A fairing is needed behind the left propeller motor of a drone, where the motor sits on the end of its canard. Datum: the centre of the motor's rear face, z forward along the shaft, x outboard; all in mm.

The motor is 50 across and reaches forward to z 55. Behind it is a metal cradle, a disc of 46 and 3 thick with a stem of 22 back to z −19, and the fairing is bonded on that disc. A 12 mm tube enters the stem from inboard at z −9. The canard's end is hollowed to lie against the fairing. It is 16 thick, from z 37 to −63, and has a 4.2 hole at z −32, reaching inboard to x −30.4, to set the fairing's angle.

Four motor screws on a 30 circle, at 45° to the x axis, must be reached with a key from behind. On the outboard side the canard should end in a rounded tip. Cruise is 23 m/s, with air loads only. 40 a year.

There is hardly any load, so this is a thin shell shaped for the air. I print it in PA12 with the shaft's axis upright, which keeps the seat round.

The body starts at the motor's 50 mm and closes to a rounded tail 63 mm behind it. Walls are roughly 1.4 to 2 mm, and up to 2.8 mm in the rounded tail. The front bore of 46.3 mm slides over the cradle's disc with 0.15 mm a side for glue, and a 12.4 mm hole in the inboard side clears the tube.

A round shell could be glued on at any angle, and the wing tip would then sit crooked. So a 4 mm peg points inboard at z −32 and enters the canard.

The tip is part of the same print. It runs out to x 37 and is cut back round the motor, with 0.8 mm of air to the 50 mm bell. Four holes of 6 mm in the tail, in line with the motor screws, let the key in after bonding.

CAD program (CadQuery, mm):

```python
"""Port pod."""

import math
import cadquery as cq

EDGE = 1
TILT_Y = -483
TILT_Z = 160
POD_X = 366
MOTOR_Y = -492
STUB = [(380, -516, -448, 16), (388, -515, -458, 16), (395, -514, -473, 15), (400, -512, -485, 12), (403, -507, -493, 6)]  # x, lead, trail, thick
FULL = 0.6
POD = [(25, 0), (24.4, -14), (22, -30), (16, -48), (10, -58), (0, -63)]  # radius, z from the motor's foot
KEY_HOLE_D = 6  # in the pod, one behind each motor screw
MOTOR_D = 50
MOTOR_L = 55
MOTOR_PCD = 30
CRADLE_D = 46
POD_PEG_D = 4
POD_PEG_Z = -32
POD_PEG_END = -30
CANARD_SPAR_D = 12


def foil_height(thick, s):
    """Half the thickness at the fraction s of the chord."""
    naca = 5 * (0.2969 * math.sqrt(s) - 0.126 * s - 0.3516 * s ** 2 + 0.2843 * s ** 3 - 0.1036 * s ** 4)
    return thick * ((1 - FULL) * naca + FULL * math.sqrt(max(s - s * s, 0))) + EDGE / 2 * s ** (2 + 20 * FULL)


def foil_section(x, lead, trail, thick):
    """An aerofoil with a blunt tail."""
    reach = math.pi * (0.8 + 0.2 * FULL)
    points = []
    for k in range(-14, 15):
        s = (1 - math.cos(k / 14 * reach)) / (1 - math.cos(reach))
        height = math.copysign(foil_height(thick, s), k)
        points.append(cq.Vector(x, lead + s * (trail - lead), TILT_Z + height))
    return cq.Wire.assembleEdges([
        cq.Edge.makeSpline(points, parameters=list(range(29))),
        cq.Edge.makeLine(points[-1], points[0]),
    ])


# z forward from the motor's foot, x outboard
MOTOR_FRAME = cq.Location(cq.Plane((POD_X, MOTOR_Y, TILT_Z), (1, 0, 0), (0, -1, 0)))
SPAR_Z = MOTOR_Y - TILT_Y


def pod_body():
    return (
        cq.Workplane("XZ")
        .moveTo(*POD[0])
        .spline(POD[1:], tangents=[(0, -1), (-1, 0)], includeCurrent=True)
        .lineTo(0, 0)
        .close()
        .revolve(360, (0, 0), (0, 1))
    )


def motor_room():
    return cq.Workplane("XY").circle((MOTOR_D + 1.6) / 2).extrude(MOTOR_L)


def pod_peg():
    return (
        cq.Workplane("YZ", origin=(0, 0, POD_PEG_Z))
        .circle(POD_PEG_D / 2)
        .extrude(POD_PEG_END)
        .faces("<X")
        .chamfer(0.8)
    )


def make_port_pod():
    """The fairing behind the motor, with the canard's rounded tip."""
    bore = CRADLE_D / 2 + 0.15
    stub = cq.Solid.makeLoft([foil_section(*f) for f in STUB]).moved(MOTOR_FRAME.inverse)
    hollow = (
        cq.Workplane("XZ")
        .polyline([(0, 1), (bore, 1), (bore, -12), (20.4, -30), (14.4, -47.5), (8.4, -57), (0, -61)])
        .close()
        .revolve(360, (0, 0), (0, 1))
    )
    spar = cq.Workplane("YZ", origin=(0, 0, SPAR_Z)).circle((CANARD_SPAR_D + 0.4) / 2).extrude(-40)
    key_holes = (
        cq.Workplane("XY")
        .polarArray(MOTOR_PCD / 2, 45, 360, 4)
        .circle(KEY_HOLE_D / 2)
        .extrude(POD[-1][1])
    )
    return (
        pod_body()
        .union(pod_peg())
        .union(cq.Workplane(obj=stub))
        .cut(motor_room())
        .cut(hollow)
        .cut(spar)
        .cut(key_holes)
    )


result = make_port_pod()
```
